Design the screw of a ball screw module: 450 N thrust, 1,360 N and 0.48 N m at peak, 3,000 rpm. Stations are x in mm from the rail's motor-end face.

- Fixed bearings, bore 6: x -13 to -1, between 5 mm long collars of 6.02 bore. An M6 x 0.75 nut clamps the stack from x -18 and is 6 long.
- Coupling, bore 5: grips x -38 to -28. The servo's shaft ends at -45.
- Tail bearing, bore 6: x 201 to 206, then a 0.7 mm circlip.
- Nut: 1.2 mm balls on an 8.3 mm circle, right-hand, 2 mm a turn, nut bore 8.5. Balls run between x 34 and 171; a wiper lip stands in the groove from x 12 to 193.
- The screw is wound into the loaded nut tail first, its tail inside a 6.1 mm bore tube.
- Outer end of the tail housing: x 210.
- No thread grinder available.
- 1,500 a year.

Hardening after threading would move the lead, and there is no thread grinder to correct it. So the shaft starts as hardened, straightened and ground 8 mm bar. The ends are let down and turned, the groove is cut hard and lapped, and the journals are ground.

The groove's root is about 7.06 mm across, 0.47 mm deep, so the bar is ordered with a hardened skin of at least 1.2 mm; catalogue bar of this size promises less. Flanks at 30 degrees let balls climb out at each crossover.

The groove starts at x 10, before the wiper's first position, and runs out at the tail. There a cone down to 7 mm, below the root, leads into the nut. The 6 mm tail journal fits the loading tube.

Undercuts at the shoulders let collar and bearing seat flat. The weakest section in the thrust path is the 4.9 mm thread relief: 1,360 / 18.9 = 72 MPa, plus the clamping pull.

CAD program (build123d, mm):

```python
"""Screw shaft. Along z, which counts as the rail's x does."""

import math
from functools import cache
from build123d import *

LEAD_IN = 0.3
RAIL_L = 200
SCREW_D = 8
LEAD = 2
NUT_BALL_D, BALL_CIRCLE_D = 1.2, 8.3
GROOVE_R, CONTACT_ANGLE, GROOVE_PLAY = 0.66, 45, 0.002  # a gothic arch in screw and nut
FLANK_ANGLE = 30  # the screw's arch runs out into straight flanks, which the balls climb at each crossover
THREAD_X = 10  # where the groove begins
ENTRY_D, ENTRY_L = 7, 0.9  # a cone from below the groove's root leads the screw into nut and wipers
JOURNAL_D = 6  # h5: the bearings push on, and are clamped or clipped
DRIVE_D, DRIVE_L = 5, 12  # h7, for a clamp coupling
LOCK_THREAD_L = 9
LOCK_RELIEF_D, LOCK_RELIEF_W = 4.9, 1.5
CLIP_GROOVE_D = 5.7
CLIP_GROOVE_W = 0.8
TAIL_JOURNAL_L = 7.5
CENTRE_D = 2  # centre holes
FIXED_W = 6
FIXED_SEAT_L = 13
FLOAT_W = 5
FLOAT_RECESS = 1
COLLAR_L = 5
FIXED_X = -FIXED_SEAT_L
SHOULDER_X = FIXED_X + 2 * FIXED_W + COLLAR_L
LOCKNUT_X = FIXED_X - COLLAR_L  # its clamping face
LOCK_END_X = LOCKNUT_X + 1  # the thread runs on under the collar
DRIVE_X = LOCK_END_X - LOCK_THREAD_L
FLOAT_X = RAIL_L + FLOAT_RECESS
SHAFT_X = (DRIVE_X - DRIVE_L, FLOAT_X + TAIL_JOURNAL_L)
SHAFT_GROOVES = [  # from, width, across: thread relief, an undercut at each shoulder, circlip groove
    (LOCK_END_X, LOCK_RELIEF_W, LOCK_RELIEF_D),
    (SHOULDER_X - CLIP_GROOVE_W, CLIP_GROOVE_W, CLIP_GROOVE_D),
    (FLOAT_X, CLIP_GROOVE_W, CLIP_GROOVE_D),
    (FLOAT_X + FLOAT_W, CLIP_GROOVE_W, CLIP_GROOVE_D),
]


def arch_centre(ball_d, radius, play):
    """How far the centre of a gothic arch's arc lies from the ball's: in depth, and sideways."""
    shift = radius - ball_d / 2 - play
    return shift * math.cos(math.radians(CONTACT_ANGLE)), shift * math.sin(math.radians(CONTACT_ANGLE))


def gothic_arches(ball_d, radius, play):
    """Two grooves face to face, of two arcs each: the ball touches all four at the contact angle."""
    deep, aside = arch_centre(ball_d, radius, play)
    with BuildSketch() as arches:
        with Locations((deep, aside)):
            Circle(radius)
        for centre in ((-deep, aside), (-deep, -aside), (deep, -aside)):
            with Locations(centre):
                Circle(radius, mode=Mode.INTERSECT)
    return arches.sketch


def screw_groove():
    """The screw's groove about the ball's centre, with its root toward -x: the arch, and a straight flank on each side of it."""
    deep, aside = arch_centre(NUT_BALL_D, GROOVE_R, GROOVE_PLAY)
    flank = math.radians(FLANK_ANGLE)
    root = (deep - math.sqrt(GROOVE_R**2 - aside**2), 0)
    x, y = deep - GROOVE_R * math.sin(flank), GROOVE_R * math.cos(flank) - aside
    mouth = y - x * math.tan(flank)
    with BuildSketch() as groove:
        with BuildLine():
            RadiusArc(root, (x, y), GROOVE_R)
            Polyline((x, y), (0, mouth), (0, -mouth), (x, -y))
            RadiusArc((x, -y), root, GROOVE_R)
        make_face()
    return groove.sketch


@cache
def groove_turn(screw=False):
    """Cutter for one right-hand turn of the ball groove in the nut or the screw, about z."""
    path = Helix(LEAD, LEAD, BALL_CIRCLE_D / 2, mode=Mode.PRIVATE)
    with BuildPart() as turn:
        with BuildSketch(Plane.XZ):
            with Locations((BALL_CIRCLE_D / 2, 0)):
                add(screw_groove() if screw else gothic_arches(NUT_BALL_D, GROOVE_R, GROOVE_PLAY))
        sweep(path=path, is_frenet=True)
    return turn.part


drive, journal, land = DRIVE_D / 2, JOURNAL_D / 2, SCREW_D / 2
start, end = SHAFT_X
centre = CENTRE_D / 2 / math.tan(math.radians(30))
with BuildPart() as shaft:
    with BuildSketch(Plane.XZ):
        Polygon((0, start + centre), (CENTRE_D / 2, start), (drive - LEAD_IN, start), (drive, start + LEAD_IN), (drive, DRIVE_X),
                (journal, DRIVE_X + journal - drive), (journal, SHOULDER_X), (land, SHOULDER_X), (land, FLOAT_X - ENTRY_L), (ENTRY_D / 2, FLOAT_X),
                (journal, FLOAT_X), (journal, end - LEAD_IN), (journal - LEAD_IN, end), (CENTRE_D / 2, end), (0, end - centre), align=None)
        for x, width, d in SHAFT_GROOVES:
            with Locations((d / 2, x)):
                Rectangle(journal, width, align=Align.MIN, mode=Mode.SUBTRACT)
    revolve(axis=Axis.Z)
    # the groove runs out at the tail, so that the screw winds into the loaded nut
    with Locations(*[(0, 0, x) for x in range(THREAD_X, FLOAT_X + 1, LEAD)]):
        add(groove_turn(screw=True), mode=Mode.SUBTRACT)

result = shaft.part
```
